Inside the mast of a wall-mounted X-ray detector, the lifting screw and its motor hang from one support near the top. The datums are the inner face of the mast's 10 mm rear wall and the plane on which the screw's bearing stands: the screw's axis is 85 mm in front of the wall, and the wall has M8 clearance holes 22 mm either side of centre, 16 and 48 mm above that plane. The screw is 20 mm in diameter, its bearing 35 mm outside, and the 56 mm square bearing housing is held by four M4 screws on a 66 mm circle. The drive pulls down with 950 N, and twice that at its peak; 250 supports are needed a year.

A load 85 mm in front of a wall calls for a bracket, and standard steel angle already has that shape. I saw 72 mm from 120 x 80 x 12 angle, so there is no weld to pull the bearing's seat out of square. It is drilled and tapped in a jig, then zinc-plated.

A seat left as rolled would not be good enough. A 120 mm leg may be 1.5 mm out of square, and that would swing the lower end of the 1.6 m screw 20 mm aside. Before the drilling, the top of the long leg is therefore milled square to the back of the short one, within 0.05 mm across the 56 mm housing, which leaves 1.4 mm at the screw's lower end. The cut runs from 55 mm in front of the wall to the leg's tip, so the root keeps its 12 mm. Over these 65 mm the leg may slope by 0.8 mm; the cut takes off 1 mm at most, and is drawn so. The jig takes the height of all holes from the milled seat, so they meet the wall's holes whatever the cut took off.

The long leg carries the screw. At its root the moment is 950 N x 73 mm = 69 N m, and a 72 x 12 mm section sees 40 MPa, or 80 MPa at the peak. A 28 mm bore lets the 20 mm screw pass but still supports the 35 mm bearing.

The short leg points upward, so the heel presses on the wall below while the screws hold the top. If the upper pair, 59 mm above the heel, took the whole 81 N m, each screw would pull 0.7 kN. The 12 mm leg holds their threads without nuts, which nobody could reach inside the mast.

CAD program (CadQuery, mm):

```python
"""Mast shelf."""

import cadquery as cq

SCREW_MOTOR_CIRCLE, SCREW_MOTOR_D = 66, 4
SMALL_SCREW_PORT = 28

MAST_Y = 200
SPINDLE_Y = 105
MAST_SHELF = (1836, 1847)  # the long leg's underside and its milled seat
SEAT_START = 55  # from the wall; the bearing's housing begins 2 further out
ANGLE, ANGLE_LENGTH, MAST_WALL = (120, 80, 12), 72, 10  # the shelf is cut from steel angle to EN 10056
ANGLE_SCREW_D = 8


def mast_angle(bore):
    """An angle with its heel on the x axis: the short leg is screwed to the mast, the long one takes the ball screw.
    y runs forward from the wall's inner face; z = 0 is the long leg's underside, 11 below the plane on which the bearing stands."""
    long, short, thick = ANGLE
    angle = (
        cq.Workplane("YZ")
        .polyline([(0, 0), (long, 0), (long, thick), (thick, thick), (thick, short), (0, short)])
        .close()
        .extrude(ANGLE_LENGTH / 2, both=True)
    )
    port = cq.Workplane("XY").center(0, MAST_Y - MAST_WALL - SPINDLE_Y).circle(bore / 2).extrude(thick)
    screws = (
        cq.Workplane("XZ")
        .pushPoints([(s * 22, z) for s in (-1, 1) for z in (27, 59)])
        .circle(ANGLE_SCREW_D / 2)
        .extrude(-thick)
    )
    return angle.cut(port).cut(screws)


def make_mast_shelf():
    seat = MAST_SHELF[1] - MAST_SHELF[0]
    # milled square to the short leg's back, 0.05 across the housing
    milled = (
        cq.Workplane("XY", origin=(0, SEAT_START, seat))
        .box(ANGLE_LENGTH, ANGLE[0] - SEAT_START, ANGLE[2] - seat, centered=(True, False, False))
    )
    bolts = (
        cq.Workplane("XY", origin=(0, MAST_Y - MAST_WALL - SPINDLE_Y, 0))
        .polarArray(SCREW_MOTOR_CIRCLE / 2, 45, 360, 4)
        .circle(SCREW_MOTOR_D / 2)
        .extrude(ANGLE[2])
    )
    return mast_angle(SMALL_SCREW_PORT).cut(milled).cut(bolts)


result = make_mast_shelf()
```
